The face of our reception robot is a dark, glossy window with blue eyes shining through from behind. Guests will poke it and staff will wipe it daily. It has to sit flush in the white plastic dome, with an even, narrow gap.

Datum is the head's centre. The dome is a sphere of 163 mm radius outside. The window is cut along an axis that rises 50 degrees to the front. Seen along that axis, x to the side and y up, its right half is a smooth curve through (0,14) (38,18) (73,29) (99,33) (121,23) (135,0) (139,-26) (135,-50) (122,-73) (101,-90) (75,-98) (50,-99) (25,-96) (0,-94); the left half mirrors it. A black mask behind supports the back all round the eyes, and will be made to suit your thickness. Allow for a 30 degree temperature change. 120 a year.

Smoked polycarbonate hides what lies behind, lets the blue eyes through, and doesn't shatter when poked. The piece is a patch of a sphere with no undercut, so it can be vacuum formed from 3 mm sheet over a simple tool. Stretching leaves about 2.4 mm, which is enough with the mask supporting its back. Bare polycarbonate scratches easily, though, and daily wiping would dull its gloss. Its outside therefore gets a clear hard coat, 5 to 10 micrometres thick, which is too thin to matter to the flush fit or the gap. It is sprayed on after forming and routing, since a cured coat could crack as the sheet stretches, and before the window is bonded. The inside is masked meanwhile, so that the adhesive meets bare polycarbonate.

The outside keeps the dome's 163 mm radius, so reflections run on across the joint. The edge is routed along the window's own axis, 0.4 mm inside the given curve all round. From the middle to the side is 139 mm, and polycarbonate grows about 0.27 mm over that length in 30 degrees. The gap therefore stays open even if the dome doesn't grow with it.

There are no holes, lugs or screws. It is bonded to the mask, since any fixing would show through the clear material.

The part in build123d (millimetres):

```python
"""Visor, about the head's centre. Z points out along the window's axis, which rises 50 degrees to the front; x is to the side."""

from build123d import *

SEAM = 0.4  # gap between two covers
HEAD_R = 163  # the clear hard coat on the outside adds at most 0.01
VISOR_WALL = 2.4
VISOR_EDGE = [(0, 14), (38, 18), (73, 29), (99, 33), (121, 23), (135, 0), (139, -26), (135, -50), (122, -73), (101, -90), (75, -98), (50, -99), (25, -96), (0, -94)]


def mirrored(right):
    """A closed row of points from its right half, which runs from top to bottom."""
    return [*right, *((-x, *rest) for x, *rest in right[::-1] if x)]


THROUGH = 200


def visor_outline(grow=0.0):
    with BuildSketch() as outline:
        with BuildLine():
            Spline(*mirrored(VISOR_EDGE)[::-1], periodic=True)
        make_face()
        if grow:
            offset(amount=grow)
    return outline.sketch


def ball_solid(radius):
    """A sphere with its seam to the rear, away from what is cut from it."""
    return Solid.make_sphere(radius, Plane((0, 0, 0), x_dir=(0, 0, -1), z_dir=(0, 1, 0)))


with BuildPart() as visor:
    extrude(visor_outline(-SEAM), THROUGH, dir=(0, 0, 1))
    add(ball_solid(HEAD_R), mode=Mode.INTERSECT)
    add(ball_solid(HEAD_R - VISOR_WALL), mode=Mode.SUBTRACT)

result = visor.part
```
